In a small air gripper, an 8 mm piston rod leaves the cylinder through an aluminium housing. This part guides the rod there and backs up its seal. Datum: the face toward the cylinder.

- Seat in the housing: 15 H7, 6.2 mm deep, entered from the side away from the cylinder. Jaws slide just past its mouth, so nothing may stand out.
- The rod is 7.96 mm across, hardened and ground, and strokes 7 mm.
- An 8 × 12 × 3 mm lip seal rests on the datum face. At 8 bar it pushes the part out of its seat with about 50 N.
- Side load from the rod: up to 1,800 N.
- Greased, 5 to 60 °C, two million cycles.
- 1,000 a year.

A rod that rubs under side load wants a softer, greased partner, so the bush is phosphor bronze. Over 5.6 mm of plain bore the load gives 1,800 / (8 × 5.6) = 40 MPa.

It is 6 mm long, which leaves it 0.2 mm inside the mouth of its seat. The outside is 15.04 mm, js7. In the H7 seat that is 0.013 to 0.049 mm tight, and the press fit alone has to hold the 50 N from the seal. Warming by 40 °C loosens it by only about 0.003 mm.

Outside and bore are turned in one chucking, so they run true to each other. A 0.3 mm chamfer on the leading rim starts the press fit, and 0.2 mm chamfers at both ends of the bore lead the rod in.

CAD program (FreeCAD, mm):

```python
"""Rod bush. Origin in the face that carries the rod seal."""

import FreeCAD as App
import Part
from FreeCAD import Vector

EDGE = 0.3  # broken edges and lead-ins
MOUTH = 0.2  # chamfer at both ends of the bore
ROD_D = 8
BUSH_D, BUSH_H, BUSH_TIGHT = 15, 6, 0.04  # js7 in an H7 seat; pressed in from the side away from the cylinder, it closes the pocket of the rod seal and holds it against the air

bore_r = ROD_D / 2
bush_r = (BUSH_D + BUSH_TIGHT) / 2

# half section in the XZ plane, turned about Z
section = Part.makePolygon([
    Vector(bore_r + MOUTH, 0, 0),
    Vector(bush_r - EDGE, 0, 0),
    Vector(bush_r, 0, -EDGE),
    Vector(bush_r, 0, -BUSH_H),
    Vector(bore_r + MOUTH, 0, -BUSH_H),
    Vector(bore_r, 0, -BUSH_H + MOUTH),
    Vector(bore_r, 0, -MOUTH),
    Vector(bore_r + MOUTH, 0, 0),
])
bush = Part.Face(section).revolve(Vector(0, 0, 0), Vector(0, 0, 1), 360)

result = bush
Part.show(result)
```
